When this robotic hand bends its wrist, the fingers must not move. Five tendons cross the wrist in PTFE tubes of 1.6 mm, side by side at 1.8 mm pitch from x −15 to −7.8. Your part leads them there, inside the hollow neck.

The datum is the middle of the wrist's axis, which runs along x; z is up. The hand swings 35° either way. At stall the tendons pull 136 N together, the thumb's 52 and the others 21 each. Their tubes come up from z −46, where they stand at y −19 (the thumb's), −8.5, −3.5, 3.5 and 19, and should turn upright about z −5.5. With the hand straight they run on from the axis to y −4 at z 25.5, a lean of 9° to −y.

The neck is hollow to y ±12.5 at the axis. It has two flat pads at radius 22.5, 26° either side of −x, with 2 × 8 tapping screws from outside at z −4, which reach 4.1 mm past the pads. Two stops above have their undersides at z 0. The pivot's M3 nut sits loose in a pocket 2.8 mm deep and ends at x −20.4; it must not fall out before its screw is in. The screw then ends at x −19.9. The wrist servo's lead needs everything right of x −4.5, and another lead passes at x −10.5, y −9. We build 100 hands a year.

A tendon that passes through the axis has no lever on it, so the tubes should bend exactly there. I lead all five through one slot, 1.9 mm wide, between two cheeks that are rounded to 4 mm radius at both ends. The upper rounding spans the axis, so the tubes curve over it whichever way the hand goes.

When the hand bends 35° to −y, the tubes turn by 44°, as they already lean 9° that way. The stalled tendons then press with 2 × 136 × sin 22° = 102 N, of which 136 × sin 44° = 94 N goes square into the cheek on that side. The three tubes that slant in from −y add 28 N to it, 22 of it from the thumb's, so it takes 122 N. The body is therefore solid and 8.5 mm high below the axis, with a 2 mm crown above. Its two far corners seat on the pads, each with a pilot for a tapping screw. Its top meets the neck's stops, which set the height while the screws go in.

A recess faces the pivot nut with 0.8 mm to spare, less than the pocket's depth, so the nut stays in. The screw's end clears the recess's floor by 0.3 mm. The corner beside the cheeks is left open for the second lead. Sintered nylon gives the curved slot without tooling.

CAD program (CadQuery, mm):

```python
"""Wrist guide. Bends the five liners about the wrist's axis, so that the wrist doesn't pull their tendons; the palm's lead lies in its open corner. Here z counts from the forearm's foot, so the wrist's axis is at z 155."""

from math import cos, radians, sin
import cadquery as cq

PILOT_D = 1.7
WRIST_Z = 155
GUIDE_SCREW = (151, 26, 26.4, 22.5)  # z, angle from the wrist axis, radius of the head's seat and of the pad
UPPER_Y = 3
LOWER_Y = -2.5
CURL_SERVOS = {  # only the order of the names counts here; the figures place the servos in the forearm
    "little": (-13.2, LOWER_Y, 38, 1, 1, -3.5), "ring": (13.2, LOWER_Y, 38, 1, -1, 3.5), "middle": (0, UPPER_Y, 92, 1, 1, 8.5),
    "index": (-17, UPPER_Y, 72, -1, -1, -19), "thumb": (17, UPPER_Y, 72, -1, 1, 19)}
LINER_D = 1.6
EYE_D = LINER_D + 0.3
WRIST_TENDON_X = {name: -15 + 1.8 * k for k, name in enumerate(CURL_SERVOS)}
WRIST_GUIDE_H, WRIST_FLARE_R, WRIST_CROWN, WRIST_GUIDE_END, WRIST_LEAD = 8.5, 4, 2, -5.2, (-10.5, -9)
NUT_X = -24.4
NUT_AF = 5.5
NUT_H = 4


def radial(angle, radius, z):
    """A place on the forearm whose z points outward."""
    c, s = cos(radians(angle)), sin(radians(angle))
    return cq.Plane(origin=(radius * c, radius * s, z), xDir=(0, 0, -1), normal=(c, s, 0))


def guide_screws(radius):
    """The places of the wrist guide's two screws, at that radius."""
    return [radial(180 + side * GUIDE_SCREW[1], radius, GUIDE_SCREW[0]) for side in (-1, 1)]


def pad_point(angle, radius, along):
    """A point on the flat of a pad in the neck."""
    return radius * cos(radians(angle)) - along * sin(radians(angle)), radius * sin(radians(angle)) + along * cos(radians(angle))


_, angle, _, pad = GUIDE_SCREW
first, last, cheek = WRIST_TENDON_X["little"] - EYE_D / 2, WRIST_TENDON_X["thumb"] + EYE_D / 2, EYE_D / 2 + WRIST_FLARE_R + 1

half = [(WRIST_GUIDE_END, cheek), (WRIST_LEAD[0] - 3.5, cheek), (WRIST_LEAD[0] - 3.5, 12), pad_point(180 - angle, pad, -2.3), pad_point(180 - angle, pad, 2.3)]
body = (
    cq.Workplane("XY", origin=(0, 0, WRIST_Z))
    .polyline(half + [(x, -y) for x, y in reversed(half)])
    .close()
    .extrude(-WRIST_GUIDE_H)
)
crown_length = WRIST_GUIDE_END - first + 1.5
crown = cq.Workplane("XY", origin=(WRIST_GUIDE_END - crown_length / 2, 0, WRIST_Z)).box(
    crown_length, 2 * cheek, WRIST_CROWN, centered=(True, True, False)
)

# one slot between two rounded cheeks
slot_plane = cq.Workplane("YZ", origin=(first, 0, WRIST_Z + (WRIST_CROWN - WRIST_GUIDE_H) / 2))
cheeks = (
    slot_plane.rarray(EYE_D + 2 * WRIST_FLARE_R, 1, 2, 1)
    .slot2D(WRIST_GUIDE_H + WRIST_CROWN + 0.2, 2 * WRIST_FLARE_R, 90)
    .extrude(last - first)
)
slot = (
    slot_plane.rect(EYE_D + 2 * WRIST_FLARE_R, WRIST_GUIDE_H + WRIST_CROWN)
    .extrude(last - first)
    .cut(cheeks)
)

# keeps the pivot nut in its pocket
nut_room = (
    cq.Workplane("YZ", origin=(NUT_X + NUT_H + 0.8, 0, WRIST_Z))
    .circle(NUT_AF / 2 + 0.6)
    .extrude(-NUT_H)
)

result = body.union(crown).cut(slot).cut(nut_room)
for place in guide_screws(pad):
    result = result.cut(cq.Workplane(place).circle(PILOT_D / 2).extrude(-4.7))
```
